Fire shield for the side walls of a wood stove's firebox. It takes the flames and the knocks from logs, and keeps an insulating blanket in place behind it. Two per stove, 6,000 a year.

Measured from the centre of its one fixing point, an M6 thread in a 16 mm boss face on the wall:

- The wall lies 12 to 16 mm behind the boss face. The blanket is 19 mm thick when free and fills that space.
- Two feet of the wall stand 60 mm to either side. Their tops are 208 mm below the fixing, and they jut 15 mm in front of the boss face.
- A ledge's underside is 32 mm above.
- Other castings begin 131 mm to either side.
- 500 mm logs lie between the two shields, whose boss faces are 576 mm apart.
- Allow for 700 K of heating, while the wall stays much cooler.
- It should be replaceable with a spanner.

Held at several points, a plate this hot would push against its fixings, so it hangs from one bolt in a 6.6 mm hole near the top and is free to grow.

Its lower edge is 205 mm below the bolt. Heated by 700 K it grows 205 × 11e-6 × 700 = 1.6 mm, and I leave 3 mm above the wall's feet. The plate is 244 mm wide and 231 high, with 6 mm free below the ledge and 9 mm at each side.

Grey iron suits the heat and needs no finish here, so it is sand cast and drilled only. The plate is 5 mm thick, which leaves 566 mm between the pair for the logs. A rim 6 mm wide and 6 mm high runs round the back: it stiffens the plate and boxes in the blanket's edges, yet stays clear of the wall.

The part in CadQuery (millimetres):

```python
"""Burn plate. Shields the side plate from the fire. It hangs on its bolt, clear of the side plate's feet, so that it can grow.

The origin lies on the floor under the middle of the stove, with X towards the wall and Z up; the fixing point on the boss face is at (288, 0, 470)."""

import cadquery as cq

DECK = 240
WEB = 6
CAST_R = 2
FOOT_H = 22
BURN_X, BURN_T, BURN_HALF, BURN_TOP, BURN_BOLT_Z, BURN_GAP = 288, 5, 122, 496, 470, 3


def burn_block(x, inset, thickness):
    bottom = DECK + FOOT_H + BURN_GAP
    return (
        cq.Workplane("YZ", origin=(x, 0, (bottom + BURN_TOP) / 2))
        .box(2 * (BURN_HALF - inset), BURN_TOP - bottom - 2 * inset, thickness, centered=(True, True, False))
        .edges("|X")
        .fillet(10 - inset)
    )


# The pocket inside the rim, with its floor corners rounded
pocket = burn_block(BURN_X, WEB, 2 * WEB).faces("<X").edges().fillet(CAST_R)

bolt_hole = cq.Workplane("YZ", origin=(BURN_X, 0, BURN_BOLT_Z)).circle(6.6 / 2).extrude(-8)

plate = burn_block(BURN_X - BURN_T, 0, BURN_T + WEB).cut(pocket).cut(bolt_hole)

result = plate
```
